- Carries the two right-hand motors (seen from ahead) of a quadcopter from a single clamp bolt.
- Datum: bolt axis; x outward, y toward the tail.
- Motor axes: (64.5, -30) and (48.5, 106). Screws are M3 on a 16 mm circle or M2 on a 12 mm circle, and the shaft clip needs 6.5 mm.
- Two of each motor's screws also clamp a 2 mm brace under the pad, the other two a printed guard. The guard caps the pad's tip and snaps into a window there.
- Clamp: two plates 4 mm apart, reaching 9.5 mm outboard, with a 9.95 mm sleeve on the datum.
- A fixed 3 mm dowel stands at (-20, 0). The opposite arm begins at x = -23.5.
- M3 board screws stand at (-13.5, ±10), and nuts begin at y = ±10.7 near x = -10.7. Larger boards have M3 screw heads, 5.7 mm across, at (-8.25, ±15.25).
- With the sleeve out, the arm must slide off outward.
- Load: 14 N up at each motor, with a rise of 4 mm at most; 100 N sideways in a knock.
- Light; 400 a year.

The long rear leg decides the material. It stands about 106 mm out of the clamp, and a 7.6 mm strip of phenolic would rise some 17 mm under 14 N. Aluminium 7075-T6, 4 mm thick, keeps it near 2.6 mm even after lightening.

The arm is milled underside up. Pockets leave a 0.8 mm skin, and 1 mm ribs lean to and fro to keep the legs from twisting. Inside corners of 1.1 mm suit a 2 mm cutter. Both legs widen toward the root, where bending is greatest.

The root is 16.8 mm wide, so it slides between the board screws. Its open slot, 3.05 mm wide, straddles the dowel and stops rotation: 100 N at the rear motor gives 583 N there, or 49 MPa. Each pad has four tapered slots, wide outside for M3 and narrow inside for M2.

CAD program (build123d, mm):

```python
"""Arm. The right V arm.

x = 0 is the middle of the aircraft, so the bolt axis is at x = 23.5; the underside is at z = 0.
"""

import math
from build123d import *

ARM_T = 4
EDGE_BREAK = 0.3  # lead-in and edge chamfers
CORNER_R = 1.1  # smallest inside radius of a routed piece
M2_CLEAR = 2.2
M3_CLEAR = 3.2
STACKS = [(20, M3_CLEAR), (25.5, M2_CLEAR), (30.5, M3_CLEAR)]  # flight stack squares: pitch, hole
MOTOR_M3_CIRCLE = 16  # motor base 16 x 16, M3
MOTOR_M2_CIRCLE = 12  # motor base 12 x 12, M2
MOTOR_CLIP_D = 6.5  # room for the clip on the motor's shaft
BOLT_X = 23.5
FRONT_MOTOR = (88, -30)
REAR_MOTOR = (72, 106)  # 210 from the opposite front motor
FRONT_ANGLE = math.degrees(math.atan2(FRONT_MOTOR[1], FRONT_MOTOR[0] - BOLT_X))
REAR_ANGLE = math.degrees(math.atan2(REAR_MOTOR[1], REAR_MOTOR[0] - BOLT_X))
FRONT_PAD = Location((*FRONT_MOTOR, 0), FRONT_ANGLE)  # a pad's x runs out along its leg
REAR_PAD = Location((*REAR_MOTOR, 0), REAR_ANGLE)
FORK_SCREWS, GUARD_SCREWS = [45, 135], [-45, -135]  # their angles: two clamp the brace, two the guard
LEG_W = 7.6
HUB_W = 21.2  # beside the bolt; it clears the heads and nuts of the two larger stack squares
ROOT_W = STACKS[0][0] - M3_CLEAR  # the root slides in between the small stack's screws
ROOT_GAP, ROOT_R = 0.1, 0.5  # between the two butting roots, and on their corners
PIN_X = 3.5
PIN_SLIP_D = 3.05
SPARE_X, SPARE_D = 14.5, 3.5  # spare hole through the arm clamp
PAD_NECK = -9.6
PAD_FLANK = [(PAD_NECK, LEG_W / 2, 4), (-7.9, 9.9, 3.2), (0, 7.2, 9), (7.4, 9.8, 3.2), (10.2, 5.5, 4)]
PAD_TIP = (22, 0, 2)  # under the guard's cap
PAD_WINDOW = [(8.3, 3.3, 2.1), (18.6, 0, CORNER_R)]
FRONT_FLARE, FRONT_FLARE_R = -36, 80  # where the front leg starts to widen toward the crotch
REAR_FLARE, REAR_FLARE_R = -80, 120
CROTCH = (33, 2.6, 13)
SHOULDER_R = 90  # front edge, from the root into the leg
HIP_FLARE, HIP_R = -83, 170  # rear edge, from the root into the leg
HIP = (16.9, HUB_W / 2, 5)  # between the plates
ARM_SKIN, ARM_RIB, RIB_LEAN = 0.8, 1, 35
FRONT_RIBS = [(-3.8, -1.9, 1.9), (-12, -2.8, 2.8), (-21, -2.8, 2.8), (-30, -2.6, 2.6), (-39, -2.5, 2.6), (-48, -3.2, 3.3), (-58, -4.8, 4.3)]
REAR_RIBS = [(-3.8, -1.9, 1.9), (-12, -2.8, 2.8), (-21, -2.8, 2.8), (-30, -2.6, 2.6), (-39, -2.3, 2.3), (-48, -2, 2), (-58, -1.7, 1.7), (-68, -1.5, 1.5),
             (-78, -1.3, 2), (-88, -2, 2.9), (-100, -3.2, 4.6), (-108.5, -5.5, 6.2)]
ROOT_POCKET = [(1.3, 3, CORNER_R), (16, 3, CORNER_R), (17.6, 7.1, CORNER_R), (1.3, 7.1, CORNER_R)]  # on each side of the slot
SEAT_D = 10  # bore for the sleeve in bottom plate, arm and middle plate
PLAY = 0.2  # extra depth of the slot past the dowel


def outline(corners):
    """A face through corners (x, y, radius)."""
    with BuildSketch() as sketch:
        with BuildLine():
            FilletPolyline([c[:2] for c in corners], radius=[c[2] for c in corners], close=True)
        make_face()
    face = sketch.face()
    return face if face.normal_at().Z > 0 else -face


def on_pad(pad, x, y, *radius):
    """A point or corner of a motor pad, in the arm's frame."""
    point = (pad * Pos(x, y)).position
    return (point.X, point.Y, *radius)


PAD = [(x, -y, r) for x, y, r in PAD_FLANK] + [PAD_TIP] + PAD_FLANK[::-1]


def motor_slots(angles, m2_d, m3_d):
    """Radial slots round a motor's axis, m2_d wide at the M2 screw and m3_d at the M3."""
    inner, outer = MOTOR_M2_CIRCLE / 2, MOTOR_M3_CIRCLE / 2
    lean = (m3_d - m2_d) / 2 / (outer - inner)
    flank = [(x - d / 2 * lean, d / 2 * math.sqrt(1 - lean ** 2)) for x, d in ((inner, m2_d), (outer, m3_d))]
    with BuildSketch() as slots:
        with Locations([Rot(0, 0, angle) for angle in angles]):
            with Locations((inner, 0)):
                Circle(m2_d / 2)
            with Locations((outer, 0)):
                Circle(m3_d / 2)
            Polygon(*[(x, -y) for x, y in flank], *flank[::-1], align=None)
    return slots.sketch


def motor_openings():
    """Shaft hole, window, and the four screw slots."""
    (x, y, r), point = PAD_WINDOW
    with BuildSketch() as openings:
        Circle(MOTOR_CLIP_D / 2)
        add(motor_slots(FORK_SCREWS + GUARD_SCREWS, M2_CLEAR, M3_CLEAR))
        add(outline([(x, -y, r), point, (x, y, r)]))
    return openings.sketch


def round_edges(part, d):
    return part.edges().filter_by(GeomType.CIRCLE).filter_by(lambda e: e.is_closed and abs(e.radius - d / 2) < 0.001)


def leg_pockets(pad, ribs):
    """The pockets between a leg's ribs, which lean to and fro; the first and the last end square."""
    slope, half = math.tan(math.radians(RIB_LEAN)), ARM_RIB / 2 / math.cos(math.radians(RIB_LEAN))
    leans = [0, *[slope * (-1) ** k for k in range(len(ribs) - 2)], 0]
    ends = [[(x + lean * y, y) for y in walls] for (x, *walls), lean in zip(ribs, leans)]
    return [outline([on_pad(pad, x - half, y, CORNER_R) for x, y in outer] + [on_pad(pad, x + half, y, CORNER_R) for x, y in inner[::-1]])
            for outer, inner in zip(ends, ends[1:])]


front_y, notch_x = -HUB_W / 2, (STACKS[0][0] + M3_CLEAR) / 2
root = [(notch_x, HUB_W / 2, ROOT_R), (notch_x, ROOT_W / 2, M3_CLEAR / 2), (ROOT_GAP / 2, ROOT_W / 2, ROOT_R),
        (ROOT_GAP / 2, PIN_SLIP_D / 2, ROOT_R), (PIN_X + PIN_SLIP_D / 2 + PLAY, PIN_SLIP_D / 2, CORNER_R)]
shoulder_x = BOLT_X + (front_y + LEG_W / 2 / math.cos(math.radians(FRONT_ANGLE))) / math.tan(math.radians(FRONT_ANGLE))
corners = [*[(x, -y, r) for x, y, r in reversed(root)], (shoulder_x, front_y, SHOULDER_R),
           *[on_pad(FRONT_PAD, *c) for c in PAD],
           on_pad(FRONT_PAD, FRONT_FLARE, LEG_W / 2, FRONT_FLARE_R), CROTCH, on_pad(REAR_PAD, REAR_FLARE, -LEG_W / 2, REAR_FLARE_R),
           *[on_pad(REAR_PAD, *c) for c in PAD],
           on_pad(REAR_PAD, HIP_FLARE, LEG_W / 2, HIP_R), HIP, *root]
with BuildPart() as arm:
    with BuildSketch():
        add(outline(corners))
        with Locations(FRONT_PAD, REAR_PAD):
            add(motor_openings(), mode=Mode.SUBTRACT)
    extrude(amount=ARM_T)
    with Locations((BOLT_X, 0)):
        Hole(SEAT_D / 2)
    with Locations((SPARE_X, 0)):
        Hole(SPARE_D / 2)
    chamfer(round_edges(arm, SEAT_D).group_by(Axis.Z)[0], EDGE_BREAK)
    with BuildSketch():
        add(leg_pockets(FRONT_PAD, FRONT_RIBS) + leg_pockets(REAR_PAD, REAR_RIBS))
        add([outline([(x, side * y, r) for x, y, r in ROOT_POCKET]) for side in (1, -1)])
    extrude(amount=ARM_T - ARM_SKIN, mode=Mode.SUBTRACT)

result = arm.part
```
